- Holds a radio whip on the masthead of an underwater vehicle. One per vehicle, five a year.
- Datum: the rear edge of two upright sheet cheeks, 18 apart, at the height of the mast's top. The mast's top begins 12 forward.
- The cheeks share a 4.5 mm cross hole, 26 forward and 8 up.
- A pod 68 across lies above: its rear end is 1 behind the datum, its underside 28 up, and the edge between them is rounded by 2. The whip must stand behind it.
- The whip has an insulated M6 stud, 8 long, under a foot 18 across with an O-ring. It rises 167.
- Its 2 mm lead comes from the front between the cheeks, 17 up, and must be soldered to the stud and kept dry.
- Drag on the whip in a sprint: 8 N at half its height. Sea water at 3.1 MPa.

The stud must be soldered from below and sealed, so the base is a post with a well under it. The post is 42 across and 38 high. The well is 16 across and leaves 7 mm of metal on top for the M6 thread. The 8 mm stud then stands 1 mm into the well, where the iron reaches it. A 3 mm hole lets the lead in, and the well is filled with potting.

A tongue 18 wide and 14 thick runs forward between the cheeks and takes one M4 bolt. Drag asks 8 N × 0.105 m = 0.8 N m there. With 2 kN in the bolt, friction on two faces gives 2 × 0.15 × 2,000 N × 0.0036 m = 2.2 N m, as the thin cheeks spread the force little wider than the bolt's head. If it ever slips, the mast's top, 1 mm below, stops the tongue after about 4°.

It is milled from 6061 from both sides. The inner corners where tongue meets post have a 4 mm radius, which ends just short of the cheeks. The lower edge is rounded by 8.

The post stands close to the pod: its front is also 1 behind the datum and its top is 30 up, so a sharp upper edge would touch the pod's rounded one. A 3 mm chamfer on the post's upper edge leaves 1.5 mm between them.

The model, in CadQuery:

```python
"""Whip base. x runs forward, y to port and z up; the brief's datum is at x = 196, z = 308, with the cheeks at y = 9 and -9."""

from math import sqrt
import cadquery as cq

MAST_HALF = 9
BASE_BOLT = (222, 316)
BASE_X, BASE_R, BASE_ROUND, BASE_Z, TONGUE_TO, TONGUE_Z = 174, 21, 8, (300, 338), 234, (309, 323)
CLEAR = {3: 3.4, 4: 4.5, 5: 5.5, 6: 6.6, 8: 8.4}

BASE_CHAMFER = 3  # keeps the post's upper edge 1.5 from the pod
WHIP_STUD, WHIP_LEAD_Z, WHIP_LEAD_D = 8, TONGUE_Z[1] + 1.8, 3
WELL_D, WELL_TOP = 16, BASE_Z[1] - WHIP_STUD + 1  # the lead is soldered to the stud from below, and this well is then potted

post = (
    cq.Workplane("XY", origin=(BASE_X, 0, BASE_Z[0]))
    .circle(BASE_R)
    .extrude(BASE_Z[1] - BASE_Z[0])
    .faces("<Z").edges().fillet(BASE_ROUND)
    .faces(">Z").edges().chamfer(BASE_CHAMFER)
)

root_x = BASE_X + sqrt(BASE_R**2 - MAST_HALF**2)  # where the tongue's sides meet the post
tongue = (
    cq.Workplane("XY", origin=(0, 0, TONGUE_Z[0]))
    .moveTo(root_x, -MAST_HALF)
    .lineTo(TONGUE_TO, -MAST_HALF)
    .lineTo(TONGUE_TO, MAST_HALF)
    .lineTo(root_x, MAST_HALF)
    .threePointArc((BASE_X - BASE_R, 0), (root_x, -MAST_HALF))
    .close()
    .extrude(TONGUE_Z[1] - TONGUE_Z[0])
    .edges("|Z").edges("<X").fillet(4)
)

well = cq.Workplane("XY", origin=(BASE_X, 0, BASE_Z[0])).circle(WELL_D / 2).extrude(WELL_TOP - BASE_Z[0])
stud_hole = cq.Workplane("XY", origin=(BASE_X, 0, BASE_Z[1])).circle(6 / 2).extrude(-WHIP_STUD)
bolt_hole = (
    cq.Workplane("XZ", origin=(BASE_BOLT[0], 0, BASE_BOLT[1]))
    .circle(CLEAR[4] / 2)
    .extrude(MAST_HALF + 1, both=True)
)
lead_hole = cq.Workplane("YZ", origin=(BASE_X, 0, WHIP_LEAD_Z)).circle(WHIP_LEAD_D / 2).extrude(BASE_R + 1)

result = post.union(tongue).cut(well).cut(stud_hole).cut(bolt_hole).cut(lead_hole)
```
